- Holds shutters, springs and contact clips under six sockets, and supports the earth bar. 100,000 a year.
- Datum: table level; sockets at 42.5 pitch, turned 45° clockwise.
- Two screws, 15.3 behind the row in socket gaps 2 and 4, pull it up to bosses at z 16.5; 9.2 mm towers stand in gaps 1, 3 and 5. Seats in the shell end at z 23.5.
- Shutters, 26 x 8.7 x 9, slide 6.5 on a 1.5 wide keel; when tipped, they must jam. Springs: 4 across, 15 long, axis z 19.
- Plug pins, 4.8 thick, pass at (±6.7, ∓6.7) from each socket's centre.
- Clips, 7 x 12.9 x 9.4 high, on 7 x 0.5 strips with undersides at z 2.5; leaves may spread about 1.1 each. Plugs pull with up to 54 N.
- Earth bar underside at z 18.4, with 4.6 rivet heads at (−7.1, −7.1) from each centre; 100 N down on each.
- Base posts, 5 across, stand under the rivets, tops at z 12.3.
- Must insulate live parts and resist flame.

- **Material and process:** it insulates live metal and carries plug forces through thin walls, so it is injection-moulded in PA6-GF30 V0. Everything opens up or down from one 1.5 mm plate, which needs no side cores.
- **Above the plate:** six trays with 1.3 mm walls guide the shutters. Low ribs form the keel's track. Hollows 0.6 mm deep catch a tipped wing.
- **Below it:** pockets of 7.6 x 13.6 mm surround the clips. Notches in their rims locate the strips and take a plug's pull. Two ribs in each pocket stop the leaves.
- **Earth push:** a hollow cup, 7.8 mm across, carries the bar clear of the rivet head. The base post is narrower than the cup's bore, so the plate works in shear: 100/(π x 5 x 1.5) = 4 MPa.
- **Flatness:** the plate is 253.5 mm long. It has a flat right end for the gate, so that the glass fibres lie along it.

The model, in CadQuery:

```python
"""Carrier."""

import cadquery as cq
from math import cos, radians, sqrt, tan

HEIGHT = 40
WALL, DRAFT, FINE_DRAFT = 2, 1, 0.5
SPLIT = 16.5
RIB = 1.3
OUTLETS, PITCH, FIRST_X, ROW_Y, SOCKET_ANGLE = 6, 42.5, -83, 12, -45
WELL_DEPTH = 15
HOLE_SPAN = 19
EARTH_OFFSET = 10
WELL_FLOOR = HEIGHT - WELL_DEPTH
UNDER_WELL = WELL_FLOOR - WALL
OUTLET_X = [FIRST_X + k * PITCH for k in range(OUTLETS)]
ROW_LENGTH = (OUTLETS - 1) * PITCH
ROW_X = FIRST_X + ROW_LENGTH / 2
HOLE_XY = HOLE_SPAN / 2 * cos(radians(SOCKET_ANGLE))
EARTH_XY = EARTH_OFFSET * cos(radians(SOCKET_ANGLE))
SOCKETS = [cq.Location((x, ROW_Y, 0), (0, 0, 1), SOCKET_ANGLE) for x in OUTLET_X]
BOSS_D = 6.4
CLOSE_D = 3.2
TOWER_D = 9.2
BOSS_Y = ROW_Y + 15.3
GAP_X = [x + PITCH / 2 for x in OUTLET_X[:-1]]
BACK_SCREWS = [(x, BOSS_Y) for x in GAP_X[::2]]
CARRIER_SCREWS = [(x, BOSS_Y) for x in GAP_X[1::2]]
CARRIER_Z, PLATE_T, PLATE_W, PLATE_END, PASS_D, POST_D, CUP_D = 13.8, 1.5, 41, 24, 5.6, 5, 7.8
POCKET, LEAF_STOP = (7.6, 13.6), (7.9, 1.7)
SHUTTER_W = 26
SHUTTER_L = 5.8
SHUTTER_TRAVEL = 6.5
HUB_W = 7
HUB_BACK = 5.8
KEEL_W = 1.5
TRACK = 0.7
CATCH = (5.5, 0.6)
SPRING_D = 4
SPRING_FITTED = 15
SPRING_SEAT = -1.4
SPRING_Z = 19
UNDER_CARRIER = CARRIER_Z - PLATE_T
TRAY_BACK = SPRING_SEAT + SPRING_FITTED
TRAY_W, TRAY_L, TRAY_TOP = SHUTTER_W + 0.5, TRAY_BACK + SHUTTER_L / 2, UNDER_WELL + 0.5
CLIP_T = 0.5
CLIP_Z = 2.5
SPINE_W = 7
SLEEVE = 3
BAR_T = 0.6
COLLAR_T = 1
EARTH_Z = UNDER_WELL - SLEEVE - COLLAR_T - BAR_T
EARTH_EYE = (-13, -10)
FROM_BELOW, FROM_FRONT = (True, True, False), (True, False)


def level(z):
    return cq.Workplane("XY", origin=(0, 0, z))


def earth_post(foot, top, diameter):
    # A hollow post that takes the push on an earth pin
    post = (
        level(foot)
        .center(0, -EARTH_OFFSET)
        .circle(diameter / 2)
        .extrude(top - foot, taper=FINE_DRAFT)
    )
    bore = (
        level(top)
        .center(0, -EARTH_OFFSET)
        .circle(diameter / 2 - RIB)
        .extrude(foot - top, taper=FINE_DRAFT)
    )
    return post.cut(bore)


def tray_outline(grow):
    """The outside of a shutter's tray."""
    return (
        cq.Sketch()
        .push([(0, TRAY_BACK - TRAY_L / 2)])
        .rect(TRAY_W + 2 * (RIB + grow), TRAY_L + 2 * (RIB + grow))
        .reset()
        .vertices()
        .fillet(RIB + grow)
    )


def spring_bed(start):
    """The room of a shutter spring, open upward."""
    return (
        level(TRAY_TOP)
        .center(0, start - 0.1)
        .rect(SPRING_D + 0.5, TRAY_BACK - start + 0.2, centered=FROM_FRONT)
        .extrude(SPRING_Z - SPRING_D / 2 - 0.1 - TRAY_TOP, taper=DRAFT)
    )


def shutter_tray():
    # Walls, keel track and spring seat for one shutter, and the post behind the earth pin
    front, high = -SHUTTER_L / 2, TRAY_TOP - CARRIER_Z
    lean = high * tan(radians(FINE_DRAFT))
    tray = level(CARRIER_Z).placeSketch(tray_outline(0)).extrude(high, taper=FINE_DRAFT)
    room = (
        level(TRAY_TOP)
        .center(0, front - lean)
        .rect(TRAY_W + 2 * lean, TRAY_L + 2 * lean, centered=FROM_FRONT)
        .extrude(-high, taper=FINE_DRAFT)
    )
    stop = (
        level(CARRIER_Z)
        .center(0, HUB_BACK + SHUTTER_TRAVEL)
        .rect(HUB_W, TRAY_BACK - HUB_BACK - SHUTTER_TRAVEL + RIB / 2, centered=FROM_FRONT)
        .extrude(high, taper=FINE_DRAFT)
    )
    relief = (  # the stop is relieved for the shutter's gate scar
        level(CARRIER_Z)
        .center(0, HUB_BACK + SHUTTER_TRAVEL)
        .box(KEEL_W + 2 * RIB, 0.8, high, centered=FROM_BELOW)
    )
    track_x = (KEEL_W + 0.4 + RIB) / 2
    tracks = (
        level(CARRIER_Z)
        .center(0, front - RIB / 2)
        .pushPoints([(-track_x, 0), (track_x, 0)])
        .rect(RIB, TRAY_L + RIB, centered=FROM_FRONT)
        .extrude(TRACK)
    )
    return (
        tray.cut(room)
        .union(stop)
        .cut(spring_bed(HUB_BACK))
        .cut(relief)
        .union(tracks)
        .union(earth_post(CARRIER_Z, EARTH_Z, CUP_D))  # it bears on the bar, clear of the rivet's head
    )


def clip_pocket():
    # The insulating pocket round one clip; notches in its rim locate the strip and take the pull of a plug
    rim = WALL + 0.2
    outline = cq.Sketch().rect(POCKET[0] + 2 * RIB, POCKET[1] + 2 * RIB).vertices().fillet(RIB)
    pocket = level(UNDER_CARRIER).placeSketch(outline).extrude(rim - UNDER_CARRIER, taper=FINE_DRAFT)
    room = (
        level(rim)
        .rect(POCKET[0] + 0.2, POCKET[1] + 0.2)
        .extrude(UNDER_CARRIER - rim, taper=FINE_DRAFT)
    )
    notches = level(0).box(PITCH, SPINE_W + 0.2, CLIP_Z + CLIP_T, centered=FROM_BELOW)
    # two ribs stop the leaves before a tug on the plug can bend them for good
    rib_y = (POCKET[1] + RIB + LEAF_STOP[0]) / 4
    ribs = (
        level(UNDER_CARRIER)
        .pushPoints([(0, -rib_y), (0, rib_y)])
        .rect(RIB, (POCKET[1] + RIB - LEAF_STOP[0]) / 2)
        .extrude(-LEAF_STOP[1])
    )
    return pocket.cut(room).cut(notches).union(ribs)


# Shutter trays above, contact pockets below
holes = [(x + side * HOLE_XY, ROW_Y - side * HOLE_XY) for x in OUTLET_X for side in (-1, 1)]
tray, pocket = shutter_tray(), clip_pocket()

radius, half_end = PLATE_W / 2, PLATE_END / 2
first, last = OUTLET_X[0], OUTLET_X[-1]
end_x = last + sqrt(radius**2 - half_end**2)
diagonal = radius * cos(radians(45))
carrier = (
    level(CARRIER_Z)
    .moveTo(first, ROW_Y - radius)
    .lineTo(last, ROW_Y - radius)
    .threePointArc((last + diagonal, ROW_Y - diagonal), (end_x, ROW_Y - half_end))
    .lineTo(last + radius, ROW_Y - half_end)  # a flat end takes the gate
    .lineTo(last + radius, ROW_Y + half_end)
    .lineTo(end_x, ROW_Y + half_end)
    .threePointArc((last + diagonal, ROW_Y + diagonal), (last, ROW_Y + radius))
    .lineTo(first, ROW_Y + radius)
    .threePointArc((first - radius, ROW_Y), (first, ROW_Y - radius))
    .close()
    .extrude(-PLATE_T)
)
carrier = carrier.faces(">X").edges("|Z").fillet(RIB)

notches = (
    level(CARRIER_Z)
    .pushPoints([(x, y + TOWER_D / 2) for x, y in BACK_SCREWS])
    .slot2D(2 * TOWER_D + 0.6, TOWER_D + 0.6, 90)
    .extrude(-PLATE_T)
)
passes = level(CARRIER_Z).pushPoints(holes).circle(PASS_D / 2).extrude(-PLATE_T)
carrier = carrier.cut(notches).cut(passes)

# catches: a wing that is tipped drops into its hollow and cannot slide
catch_x = (TRAY_W - CATCH[0]) / 2
catches = (
    level(CARRIER_Z)
    .center(0, -SHUTTER_L / 2)
    .pushPoints([(-catch_x, 0), (catch_x, 0)])
    .rect(CATCH[0], SHUTTER_L + 0.3, centered=FROM_FRONT)
    .extrude(-CATCH[1])
)
for socket in SOCKETS:
    carrier = carrier.cut(cq.Workplane(obj=catches.val().moved(socket)))

# pads that meet the shell's bosses
pads = level(CARRIER_Z).pushPoints(CARRIER_SCREWS).circle(BOSS_D / 2).extrude(SPLIT - CARRIER_Z)
screw_holes = level(SPLIT).pushPoints(CARRIER_SCREWS).circle(CLOSE_D / 2).extrude(-SPLIT)
carrier = carrier.union(pads).cut(screw_holes)

# a rib carries the spine of the earth bar
spine_rib = (
    level(CARRIER_Z)
    .center(ROW_X - EARTH_XY, ROW_Y - EARTH_XY + EARTH_EYE[1])
    .rect(ROW_LENGTH + POST_D, RIB)
    .extrude(EARTH_Z - CARRIER_Z, taper=FINE_DRAFT)
)
carrier = carrier.union(spine_rib)

for socket in SOCKETS:
    carrier = carrier.union(cq.Workplane(obj=tray.val().moved(socket)))
for x, y in holes:
    carrier = carrier.union(pocket.translate((x, y, 0)))

result = carrier
```
